This carriage runs in the channel of a robot's front-to-back axis and carries the whole cantilevered arm at up to 500 mm/s, with 362 N of rated and 1086 N of peak thrust. In heights from the channel's mounting face and lengths from the carriage's middle, two guide blocks 60.4 mm long lie at ±43 mm with tops at 19 mm and M3 threads on a 28 mm square; the ball screw's axis is at 31 mm, its nut 22 mm in diameter and 34 mm long with two M4 screws 29 mm apart; the channel is 40 mm wide inside and 34 mm between its lips, which end at 46 mm; a fixed cover strip 40 mm wide runs at 49.4 mm; and the arm's saddle rests at 56 mm on M5 screws 50.6 mm apart across, with the arm's wall 49 to 61 mm behind the middle. The saddle's screws lie 50 mm before the middle and 23 and 41 mm behind it, and its two 4 mm dowels 12 mm before it, 50.6 mm apart. The carriage also holds two 6 mm glides that carry the strip, 67.5 mm before and behind the middle; a wiper cap at each end of the pads, on two 3 mm pins 50.6 mm apart at a height of 50.6 mm; and on its left side the flag for the limit sensors, on two M2.5 screws 7 mm apart, centred 9 mm behind the middle at a height of 52 mm. Loads of 9 kg at 381 mm to the side and 5 kg at 180 mm tilt it with 42 N m; 60 a year.

The load has to get from the saddle to the guide blocks round a cover strip that never moves. So the body rises through the channel's mouth, spreads into wings under the strip, and comes up beside it as two pads.

Between lips and strip only a web 2.6 mm thick fits. Tilting puts 42 N m / 50.6 mm = 830 N on each pad, 9 mm from the body. With 108 mm of web left between the screw holes, that averages 830 x 9 / (108 x 2.6² / 6) = 61 MPa, and more near the arm's wall. Hence 7075-T6, milled from bar on six sides and anodised.

The body is 154 mm long and covers both guide blocks. The wings are 124 mm long, so the pads reach 62 mm back and support the saddle under the arm's whole wall.

The nut's seat is bored 22 mm and 35 mm deep; beyond it a 16 mm passage clears the screw. Eight M3 screws go down from the top into the blocks. Two dowels in the pads locate the saddle.

The model, in CadQuery:

```python
"""Wide carriage."""

import cadquery as cq

SIDES = (-1, 1)
COARSE = {2.5: 0.45, 3: 0.5, 4: 0.7, 5: 0.8, 6: 1, 8: 1.25, 10: 1.5}
CLEAR = {2.5: 2.9, 3: 3.4, 4: 4.5, 5: 5.5, 6: 6.6, 8: 9}
COUNTERBORE = {2.5: 5, 3: 6, 4: 7.5, 5: 9.5, 6: 11, 8: 14}
LEAD_IN = 0.5


class DOWEL:  # pressed into one piece and a slip fit in the other
    length, proud, fit = 10, 4, 0.02


FLOOR = 5
SIDE_GAP = 0.7
WING_GAP = 0.4


class GUIDE:  # size 12 wide miniature guide
    top, across = 14, 28


BLOCK_TOP = FLOOR + GUIDE.top


class GLIDE:
    d, sunk = 6, 2


class FELT:
    at = 5.5


class CAP_PIN:  # two carry each wiper cap
    d = 3


FLAG_AT = 9
FLAG_BOLTS = (-3.5, 3.5)


class WIDE:
    half, top, high, table = 30, 46, 50, 56
    cover, throat, lip, axis = 40, 20, 17, 31
    nut, nut_l, flange_t, nut_bolt, nut_pcd = 22, 34, 6, 4, 29
    slider_pitch, slider_holes, slider_screw = 86, 28, 25
    carriage, wings, passage = 154, 124, 16
    table_bolt, table_x, table_rows = 5, 25.3, (-50, 23, 41)
    dowel, dowel_at = 4, -12


def mirrored(half):
    """A symmetric outline from its right half."""
    return half + [(-x, z) for x, z in reversed(half)]


def holes(body, plane, spots, d, depth):
    """Blind holes into the body, against the plane's normal."""
    return body.copyWorkplane(cq.Workplane(plane)).pushPoints(spots).hole(d, depth)


def tapped(body, plane, spots, d, depth):
    """Blind threads, drilled two pitches deeper."""
    body = holes(body, plane, spots, d, depth)
    return holes(body, plane, spots, round(d - COARSE[d], 2), depth + 2 * COARSE[d])


def dowel_holes(body, plane, spots, d, depth=DOWEL.proud + 0.5, fit=DOWEL.fit):
    """Reamed blind, and drilled deeper."""
    body = holes(body, plane, spots, d + fit, depth)
    return holes(body, plane, spots, d - 0.2, depth + 0.8)


def slider_bolts(k):
    return [(u * GUIDE.across / 2, v * k.slider_holes / 2) for u in SIDES for v in SIDES]


def carriage_bolts(k):
    return [(x, y + side * k.slider_pitch / 2) for x, y in slider_bolts(k) for side in SIDES]


def block_bolt_seat(k):
    return BLOCK_TOP + k.slider_screw - 3.5


def carriage_sizes(k):
    """Half widths of a carriage's body, neck and pads, and the heights of its waist, wings and deck."""
    return (k.throat - SIDE_GAP, k.lip - SIDE_GAP, k.cover / 2 + SIDE_GAP,
            k.top - 6.5, k.top + WING_GAP, k.high - 1)


def table_bolts(k):
    return [(side * k.table_x, y) for side in SIDES for y in k.table_rows]


def table_dowels(k):
    return [(side * k.table_x, k.dowel_at) for side in SIDES]


def glides(k):
    return [(0, side * (k.wings / 2 + FELT.at)) for side in SIDES]


def cap_pins(k):
    return [(side * k.table_x, k.top + 4.6) for side in SIDES]


k = WIDE
flag_side = -1

body, neck, pad, waist, wing, deck = carriage_sizes(k)
end = -k.carriage / 2
front = cq.Plane(origin=(0, end, 0), xDir=(1, 0, 0), normal=(0, -1, 0))
table = cq.Plane(origin=(0, 0, k.table), xDir=(1, 0, 0), normal=(0, 0, 1))

slide = (
    cq.Workplane("XZ")
    .polyline(mirrored([(body, BLOCK_TOP), (body, waist), (neck, waist), (neck, deck)]))
    .close()
    .extrude(k.carriage / 2, both=True)
)
wings = (
    cq.Workplane("XZ")
    .polyline(mirrored([(k.half, wing), (k.half, k.table), (pad, k.table), (pad, deck)]))
    .close()
    .extrude(k.wings / 2, both=True)
)
slide = slide.union(wings)

# A bored seat with its lead-in
slide = (
    slide.copyWorkplane(cq.Workplane(front))
    .pushPoints([(0, k.axis)])
    .cboreHole(k.passage, k.nut, k.nut_l + 1)
    .faces("<Y").edges("%CIRCLE").chamfer(LEAD_IN)
)
slide = tapped(slide, front, [(side * k.nut_pcd / 2, k.axis) for side in SIDES], k.nut_bolt, k.flange_t + 1.5)

slide = (
    slide.copyWorkplane(cq.Workplane(table))
    .pushPoints(carriage_bolts(k))
    .cboreHole(CLEAR[3], COUNTERBORE[3], k.table - block_bolt_seat(k))
)
slide = holes(slide, table, table_bolts(k), k.table_bolt, k.table - wing)
slide = holes(slide, table, table_dowels(k), k.dowel - DOWEL.fit, k.table - wing)
slide = holes(slide, cq.Plane(origin=(0, 0, deck), xDir=(1, 0, 0), normal=(0, 0, 1)), glides(k), GLIDE.d, GLIDE.sunk)

for side in SIDES:
    wing_end = cq.Plane(origin=(0, side * k.wings / 2, 0), xDir=(-side, 0, 0), normal=(0, side, 0))
    slide = dowel_holes(slide, wing_end, cap_pins(k), CAP_PIN.d, DOWEL.length - DOWEL.proud, -DOWEL.fit)

flag = cq.Plane(origin=(flag_side * k.half, FLAG_AT, k.top + 6), xDir=(0, flag_side, 0), normal=(flag_side, 0, 0))
slide = tapped(slide, flag, [(y, 0) for y in FLAG_BOLTS], 2.5, 4.5)

result = slide
```
